Please design the pulley for a forklift's lift chain. The chain is a leaf chain: plates 18 mm high, 19.05 mm pitch, 27.4 mm over its pins. Its two strands hang 108 mm apart, centre to centre, and each pulls 8 kN. The pulley turns on a fixed 30 mm axle with two sealed 6206 bearings (62 mm outside, 16 mm wide), held between a shoulder and a circlip 36 mm apart. A flat keeper sits 75 mm above the axle's centre to stop a slack chain jumping off. Movement is slow and stops often, in warehouse dust. Yearly need: 300.

Leaf chain needs a tread at least 5 pitches, 95.3 mm, across. Strands 108 mm apart with plates 18 mm high would leave it 90 mm, which misses that by 5.3 mm, so the tread is 96 mm across and the chain's middle runs at 57 mm from the axis. Flanges of 3.5 mm leave a groove 29 mm wide, 1.6 mm more than the pins. They rise to 62 mm, which covers 14 mm of the chain's height, and stay 13 mm under the keeper. The chain passes 9 mm under it, so a slack one meets the keeper before it can climb over a flange.

I turn it in C45 from a sawn slug, because the plates' edges press on the tread at every lift. Each side has a bearing seat 16 mm deep, bored 0.02 mm under size for a press fit. The 4 mm rib left between them, open to 56 mm, is the stop for both bearings. Under the tread 17 mm of steel remains.

Each bearing carries 8 kN against a static 11.2 kN. The tread measures 5.04 chain pitches across, barely over the least allowed, so chain wear is what I'd watch.

This pulley can't keep the brief's 108 mm between the strands: they hang 114 mm apart. I ask the mast's designer to move the axle 3 mm and the mast's chain anchor 6 mm, both away from the carriage. The carriage's anchor stays where it is, since only 4 mm are free behind it.

CAD program (build123d, mm):

```python
"""Chain pulley."""

import math
from build123d import *

BEARING_GRIP = 0.02
PULLEY_R = 57  # to the chain's middle; leaves a tread of 96 across, over the 5 pitches of 19.05 that leaf chain needs
CHAIN_T = 18
PULLEY_D, PULLEY_W, PULLEY_FLANGE, PULLEY_BEARING = 124, 36, 3.5, (30, 62, 16)  # 6206


def sin(angle):
    return math.sin(math.radians(angle))


def tan(angle):
    return math.tan(math.radians(angle))


def outline(corners):
    """A flat face through corners (x, y) or (x, y, radius)."""
    points, turns = [Vector(*c[:2]) for c in corners], []
    for k, corner in enumerate(corners):
        p, radius = points[k], corner[2] if len(corner) > 2 else 0
        back, on = (points[k - 1] - p).normalized(), (points[(k + 1) % len(points)] - p).normalized()
        half = back.get_angle(on) / 2
        turns.append((p + back * (radius / tan(half)), p + (back + on).normalized() * (radius / sin(half) - radius), p + on * (radius / tan(half))) if radius else (p,))
    edges = []
    for before, turn in zip(turns[-1:] + turns, turns):
        edges += [Edge.make_line(before[-1], turn[0])] if (before[-1] - turn[0]).length > 1e-6 else []
        edges += [Edge.make_three_point_arc(*turn)] if len(turn) == 3 else []
    face = Face(Wire(edges))
    return face if face.normal_at().Z > 0 else -face


def spun(profile, mode=Mode.ADD):
    """Revolves corners (radius, z) about z."""
    revolve(Plane.XZ * outline(profile), Axis.Z, mode=mode)


seat, half, tread, rim = (PULLEY_BEARING[1] - BEARING_GRIP) / 2, PULLEY_W / 2, PULLEY_R - CHAIN_T / 2, PULLEY_D / 2
side = [(seat - 3, half - PULLEY_BEARING[2]), (seat, half - PULLEY_BEARING[2]), (seat, half - 1), (seat + 1, half), (rim - 1, half), (rim, half - 1), (rim, half - PULLEY_FLANGE), (tread, half - PULLEY_FLANGE)]
with BuildPart() as pulley:
    spun(side + [(r, -z) for r, z in side[::-1]])

result = pulley.part
```
